The moving head of an outdoor mower needs a carrier that holds its cutter motor and slides up and down through the floor of a sealed housing. Sizes count from the motor's axis and front face, which points down. The motor is 63 mm across and 62 long, with a 22 mm boss, eight M4 holes on a 50 mm circle (four for the motor, four for a blade guard) and two 3.2 mm pin holes at radius 17. Two flanged ball bushings, 21 mm across, run on rods at (±60, 40); their flanges seat 119 mm up, with screws 16 mm fore and aft. A 16 mm sleeve at (0, 89) lifts the head from a collar 97 mm up with at most 250 N, and a 21.5 mm spring surrounds it. A rubber bellows grips a 76 mm round at the lower end. The yearly number is 3,000.

Two parallel rods 120 mm apart bind if the carrier swells, so I choose glass-filled PBT, which takes up far less water than nylon. One moulding joins the cup, both bushing seats and the lifting eye. The bushing bores are reamed together in one jig, because moulding alone would not keep them parallel.

The lifting eye lies 49 mm behind the rods, so 250 N gives 12 N m of tilt. Ribs tie the eye and the bushing seats to the cup. The wall is 2.8 mm and the floor 3 mm. A groove 1.15 mm deep in the floor squeezes a 1.5 mm O-ring under the motor, and two moulded pins set the motor's angle. The eye has room inside for the spring. The outside widens upward by 0.6° to leave the mould.

The model, in CadQuery:

```python
"""Cutter cup. x and y count from the motor's axis, z from the ground: the motor's front face lies at z = 59.
CUTTER_Y, ROD_AT and LEAD_Y are places in the whole mower."""

import math
import cadquery as cq

PILOT = 3.1
CLEAR = 4.5
BOSS_D = 8.2
FLOOR = 2.5
CORNER = 1.2
ROOT = 0.8
CUTTER_Y = -205
CUP_R, CUP_Z, CUP_WALL = 38, (56, 178), 2.8
CUTTER_PCD = 50
MOTOR_PIN = (17, 3, 3)
MOTOR_GROOVE = (57.8, 62, 1.15)
ROD_AT = (60, -165)
BUSHING = (21, 57)
BUSHING_HOLES = 32
EAR_Z, EYE_Z, RIB_Z = 142, 156, 152  # lower edges on the cup: ears, the eye round the sleeve, ribs
CARRIAGE_D = 16
LEAD_Y = -116


def cone(x, y, z0, z1, d, draft=1.0):
    """A round feature that is d across at z0 and widens toward z1 by its draft."""
    height = abs(z1 - z0)
    far = d / 2 + height * math.tan(math.radians(draft))
    direction = cq.Vector(0, 0, 1 if z1 > z0 else -1)
    return cq.Workplane(obj=cq.Solid.makeCone(d / 2, far, height, cq.Vector(x, y, z0), direction))


def rib(a, b, z0, z1, root=2.2):
    """A drafted rib from a to b, with its root at z0."""
    tip = max(root - 2 * abs(z1 - z0) * math.tan(math.radians(0.6)), 0.9)
    dx, dy = b[0] - a[0], b[1] - a[1]
    place = cq.Plane(origin=(a[0], a[1], 0), xDir=(-dy, dx, 0), normal=(dx, dy, 0))
    return (
        cq.Workplane(place)
        .polyline([(-root / 2, z0), (root / 2, z0), (tip / 2, z1), (-tip / 2, z1)])
        .close()
        .extrude(math.hypot(dx, dy))
    )


def pairs(points):
    return [*points, *[(-p[0], *p[1:]) for p in points]]


LEAD = LEAD_Y - CUTTER_Y
EAR = (ROD_AT[0], ROD_AT[1] - CUTTER_Y)
BUSHING_SEATS = pairs([(EAR[0], EAR[1] + end * BUSHING_HOLES / 2) for end in (1, -1)])
# the right half of the plate's outline: x, y, corner radius
CUP_PLATE = ((16, LEAD + 16, 15), (16, 49, 6), (46, 49, 3), (51, 62, 5), (69, 62, 5), (75, 40, 20), (69, 18, 6), (37, 0, 0))
EAR_BORE = BUSHING[0] + 0.03


def cup_plate():
    half = [(x, y) for x, y, _ in CUP_PLATE]
    plate = (
        cq.Workplane("XY", origin=(0, 0, CUP_Z[1] - FLOOR))
        .polyline(half + [(-x, y) for x, y in reversed(half)])
        .close()
        .extrude(FLOOR)
    )
    for x, y, radius in CUP_PLATE:
        if radius:
            plate = (
                plate.edges("|Z")
                .filter(lambda e: abs(abs(e.Center().x) - x) < 0.01 and abs(e.Center().y - y) < 0.01)
                .fillet(radius)
            )
    return plate


def upright_corner(edge):
    """The long upright corners at the ribs, without the shallow ones outside the eye."""
    middle = edge.Center()
    shallow = abs(middle.x) > 11 and middle.y > 60
    return edge.geomType() != "LINE" and edge.BoundingBox().zlen > 14 and not shallow


def cutter_cup():
    (z0, z1), (r, pin, high) = CUP_Z, MOTOR_PIN
    plate = cup_plate()
    cup = cone(0, 0, z0, z1, 2 * CUP_R, 0.6).union(plate).union(cone(0, LEAD, EYE_Z, z1, 28.2))
    for x, y in pairs([EAR]):
        cup = cup.union(cone(x, y, EAR_Z, z1, BUSHING[0] + 5, 0.6))
    for x, y in BUSHING_SEATS:
        cup = cup.union(cone(x, y, z1 - 15, z1, BOSS_D))
    for side in (1, -1):
        for a, b, u, v in ((19, 32, 50, 45), (36, 9, 52, 32)):
            cup = cup.union(rib((side * a, b), (side * u, v), z1, RIB_Z, 2.6))
        cup = cup.union(rib((side * 11, 35), (side * 11, LEAD - 6), z1, EYE_Z + 4, 2.6))
    cup = cup.edges().filter(upright_corner).fillet(CORNER)

    # the roots of all walls under the plate, but not its rim
    rim = plate.faces("<Z").wires().val()
    cup = (
        cup.faces("|Z")
        .filter(lambda f: abs(f.Center().z - (z1 - FLOOR)) < 0.01)
        .edges()
        .filter(lambda e: rim.distance(cq.Vertex.makeVertex(*e.positionAt(0.5).toTuple())) > 0.01)
        .fillet(ROOT)
    )

    for x, y in BUSHING_SEATS:
        cup = cup.cut(cone(x, y, z1, z1 - 12.5, PILOT, -0.5))

    # the eye holds the balance spring
    cup = cup.cut(cone(0, LEAD, z1 - FLOOR, EYE_Z, 22.6))
    cup = cup.cut(cq.Workplane("XY", origin=(0, LEAD, EYE_Z)).circle((CARRIAGE_D + 1) / 2).extrude(z1 - EYE_Z))

    cavity = cone(0, 0, z0 + 3, z1, 2 * (CUP_R - CUP_WALL), 0.6).faces("<Z").edges().fillet(CUP_WALL / 2)
    cup = cup.cut(cavity)
    for side in (1, -1):
        cup = cup.union(cone(side * r, 0, z0 + 3, z0 + 3 + high, pin, -3))  # they clock the motor

    bore, outside, depth = MOTOR_GROOVE
    cup = cup.cut(
        cq.Workplane("XY", origin=(0, 0, z0 + 3 - depth)).circle(outside / 2).circle(bore / 2).extrude(depth)
    )
    cup = cup.cut(cq.Workplane("XY", origin=(0, 0, z0)).circle(22.1 / 2).extrude(4))
    # screws of the cutter and of the guard
    cup = cup.cut(
        cq.Workplane("XY", origin=(0, 0, z0)).polarArray(CUTTER_PCD / 2, 0, 360, 8).circle(CLEAR / 2).extrude(4)
    )
    return cup.cut(
        cq.Workplane("XY", origin=(0, 0, EAR_Z)).pushPoints(pairs([EAR])).circle(EAR_BORE / 2).extrude(z1 - EAR_Z)
    )


result = cutter_cup()
```
